- Thumb button of a hand torch; it works a latching switch underneath.
- Datum: the switch's base, on the centre line of its stem; x along the torch.
- Switch: body top at 4.4 high. Stem 3.5 in diameter, top at 8 high, travel 1.5 downward.
- Torch shell: an oval opening, 10.2 (x) x 12.8. The shell's outer surface is 9.4 high at the centre line and falls away across the torch, to 8.3 high at 6 mm to the side.
- Must be easy to find by touch and still stand proud when pressed.
- It drops in from outside once the switch is in place.
- Build quantity: one a year.

The button is a small domed cap, glued to the stem. It goes in from outside, so it can't have a flange under the shell; the glue alone keeps it in.

Its oval plan, 9.4 x 12 mm, leaves 0.4 mm all round and keeps it from turning in the opening. The underside is 6.4 mm above the base. After the full 1.5 mm stroke it is still 0.5 mm clear of the switch's body, so the switch's own latch ends the travel.

The top is part of a sphere of 7 mm radius and peaks at 12.2 mm. That stands 2.8 mm above the shell, and 1.3 mm when pressed. Across the torch the dome comes down to 0.5 mm above the shell; at its front and rear the edge stands about 1 mm proud. A 3.7 mm socket, 1.6 mm deep, takes the stem with room for glue. Resin printing gives the small dome a smooth surface.

The part in FreeCAD (millimetres):

```python
"""Torch button."""

import FreeCAD as App
import Part
from FreeCAD import Vector

BUTTON_OVAL = (9.4, 12)
BUTTON_DOME = 7
BUTTON_TOP = 12.2
BUTTON_PUSH = 1.5
SWITCH_SIZE, STEM_D, STEM_TOP = (8, 12, 4.4), 3.5, 8

low = SWITCH_SIZE[2] + BUTTON_PUSH + 0.5

# The long axis of the oval lies along y
oval = Part.Ellipse(
    Vector(0, BUTTON_OVAL[1] / 2, low),
    Vector(-BUTTON_OVAL[0] / 2, 0, low),
    Vector(0, 0, low),
)
button = Part.Face(Part.Wire(oval.toShape())).extrude(Vector(0, 0, BUTTON_TOP))

# Poles on the x axis keep the top of the dome smooth
dome = Part.makeSphere(BUTTON_DOME)
dome.rotate(Vector(0, 0, 0), Vector(0, 1, 0), 90)
dome.translate(Vector(0, 0, BUTTON_TOP - BUTTON_DOME))
button = button.common(dome)

stem = Part.makeCylinder((STEM_D + 0.2) / 2, STEM_TOP - low, Vector(0, 0, low))
button = button.cut(stem)

result = button
Part.show(result)
```
